Fingers, dew and loose leads must be kept out of a small belt drive on a telescope mount. Sixty covers a year are needed.

The drive sits on a vertical face 58 mm wide, between 49.5 and 119 mm above the base. Taking positions from the face's middle line:
- The large pulley is 31.3 mm across, with its axis at 94.7 mm height.
- The small pulley is 17.9 mm across, with its axis at 67 mm. It can shift 1 mm up or down.
- A 9 mm wide belt joins them. Nothing stands out more than 21 mm from the face.
- M3 threads, 7 mm deep, are at 84 mm height, 19 mm either side of the middle.

The cover carries no load beyond handling and comes off for belt service.

Sixty a year does not pay for a mould, so the cover is sintered in PA12 and dyed black. The process also builds the screw posts inside the shell without draft or supports.

It is a rounded box, 66 mm tall, 56 mm wide and 24 mm deep, with 2 mm walls. Along the rounded front edge they thin to 1.2 mm, which still sinters soundly and bears handling. Inside it is 22 mm deep, 1 mm more than the drive needs. It stays within the 58 mm face.

The threads lie close beside the belt. Each post is 9 mm wide and runs outward into the side wall, which stiffens it. Toward the middle it clears the belt by 1.4 mm.

The posts reach the mounting face, so the screws clamp solid plastic and do not bow the front. M3 x 25 screws sit in 4 mm counterbores and enter the threads by 5 mm.

The part in OpenSCAD (millimetres):

```openscad
// Altitude cover. Drawn standing on its rim; on the mount, x is up and z points out of the face.
// The origin is on the face's middle line, 84 mm above the base.

$fn = 96;
eps = 0.01;

CLEAR = 3.4;   // M3
SINK_D = 6.1;  // M3
ALT_COVER_W = 56;
ALT_COVER_H = 66;
ALT_COVER_DEEP = 24;
ALT_COVER_SCREWS = 19;

wall = 2;
corner = 19;
edge = 4;


// Drills down from z = 0.
module drill(d, depth) {
    translate([0, 0, -depth])
        cylinder(d = d, h = depth + eps);
}

module counterbored(depth, sunk) {
    drill(CLEAR, depth);
    drill(SINK_D, sunk);
}

module rectangle_rounded(x, y, r) {
    offset(r = r)
        square([x - 2 * r, y - 2 * r], center = true);
}

// A round post with its top edge rounded.
module rounded_post(r, h, edge) {
    rotate_extrude()
        hull() {
            square([r, h - edge]);
            square([r - edge, h]);
            translate([r - edge, h - edge])
                circle(edge);
        }
}

module shell() {
    difference() {
        hull()
            for (x = [-1, 1], y = [-1, 1])
                translate([x * (ALT_COVER_H / 2 - corner), y * (ALT_COVER_W / 2 - corner), 0])
                    rounded_post(corner, ALT_COVER_DEEP, edge);
        translate([0, 0, -eps])
            linear_extrude(ALT_COVER_DEEP - wall + eps)
                rectangle_rounded(ALT_COVER_H - 2 * wall, ALT_COVER_W - 2 * wall, corner - wall);
    }
}

module screw_boss() {
    linear_extrude(ALT_COVER_DEEP - wall + eps)
        hull()
            for (y = [-2, 2])
                translate([0, y])
                    circle(d = 9);
}

difference() {
    union() {
        shell();
        for (side = [1, -1])
            translate([0, side * (ALT_COVER_SCREWS + 2), 0])
                screw_boss();
    }
    for (side = [1, -1])
        translate([0, side * ALT_COVER_SCREWS, ALT_COVER_DEEP])
            counterbored(ALT_COVER_DEEP + eps, 4);
}
```
